A hinged flap widens the floor of a picking platform. Its tube frame exists; please design the surface that pickers stand on.

Distances are from the hinge axis. The frame's inner rail covers 25 to 50 mm and its outer tube 250 to 275 mm. The end tubes are also 25 mm wide, with their outer faces 1,494 mm apart. The two outer corners are bent to 87.5 mm outside radius. On the platform's side of the axis, the floor's edge tube ends at 24.5 mm, level with the lowered frame. The inner hinge lugs stand 1,378 mm apart.

One picker of 100 kg may stand on one foot midway between the rails. The flap is raised by hand many times a day, so weight counts. Mud, leaves and rain should fall through, and wet boots must hold. 400 a year.

Between the rails 200 mm is unsupported. A shoe 100 mm wide spreads its load over a strip of about 300 mm. With both edges welded, 1 kN bends that strip with 25 N m. Along a row of holes 57% of the metal is left, so 2 mm sheet sees about 220 MPa. That is too near the limit of S235, so it is S355.

The 53 holes are 34 mm wide, in three staggered rows at 79 mm pitch. They let the mud through and take off about an eighth of the weight. Between the holes, and in a row beyond them, stand 66 embossed lugs, 1 mm high and turned alternately, for grip.

The sheet overlaps the tubes by 20 mm and stops 5 mm short of the frame's outer faces, which leaves a ledge for the weld. Its corners follow the bends with 82.5 mm. One turret punch makes holes and lugs.

Between the hinges, a lip of the sheet runs on over the inner rail as far as the hinge axis, and is welded to the rail from below. Without it, a gap of 49.5 mm would stay open between the platform's edge tube and the inner rail with the flap down, while ISO 14122-2 lets no 35 mm ball fall through a floor. The lip leaves a gap of 24.5 mm, clears the edge tube by 10 mm as the flap swings, and adds 0.6 kg. It is 1,340 mm long, which leaves 19 mm at each end for the hinge bolts' nuts.

1 kN on the lip's very edge bends a strip of 150 mm with 25 N m, which gives 250 MPa. At the lip's ends only 125 mm shares the load and sees 300 MPa; S355 bears that. A lip 10 mm longer would see about 390 MPa there, which is too much.

The model, in CadQuery:

```python
"""Flap sheet."""

import cadquery as cq

TREAD = (25, 4, 1)
FLAP_HINGE = (682.5, 1560)
FLAP_Y = 747
FLAP_TOP = 1835
FLAP_BEND = 75
FLAP_SHEET = 2
FLAP_LIP = 670  # half the length of the lip that closes the floor as far as the hinge axis
FLAP_RAIL_Z, FLAP_HOLE, FLAP_HOLE_PITCH, FLAP_ROWS, FLAP_TOP_LUGS = 1597.5, 34, 79, [(1637, 18), (1708, 17), (1772, 18)], (1809, 17)


def tread_plate(blank, thickness, lugs):
    length, width, height = TREAD
    lug = cq.Workplane().rect(length + 2 * height, width + 2 * height).extrude(height, taper=45).val()
    pattern = cq.Workplane(obj=cq.Compound.makeCompound(
        [lug.moved(cq.Location((x, y, 0), (0, 0, 1), angle)) for x, y, angle in lugs]))
    return blank.union(pattern.translate((0, 0, thickness))).cut(pattern)


FLAP_LUGS = [(FLAP_HOLE_PITCH * (k - (count - 2) / 2), z - FLAP_HINGE[1], 45 * (-1) ** (k + row)) for row, (z, count) in enumerate([*FLAP_ROWS, FLAP_TOP_LUGS]) for k in range(count - 1)]

right = [(FLAP_LIP, 0), (FLAP_LIP, FLAP_RAIL_Z - 8 - FLAP_HINGE[1]),
         (FLAP_Y - 5, FLAP_RAIL_Z - 8 - FLAP_HINGE[1]), (FLAP_Y - 5, FLAP_TOP - 5 - FLAP_HINGE[1])]

blank = (
    cq.Workplane()
    .polyline(right + [(-x, y) for x, y in right[::-1]]).close()
    .extrude(FLAP_SHEET)
    .edges("|Z").filter(lambda e: abs(e.Center().x) < FLAP_LIP + 1).fillet(4)
    .edges("|Z and >Y").fillet(FLAP_BEND + 7.5)
)
for z, count in FLAP_ROWS:
    blank = blank.cut(
        cq.Workplane(origin=(0, z - FLAP_HINGE[1], 0))
        .rarray(FLAP_HOLE_PITCH, 1, count, 1)
        .circle(FLAP_HOLE / 2)
        .extrude(FLAP_SHEET)
    )

result = tread_plate(blank, FLAP_SHEET, FLAP_LUGS)
```
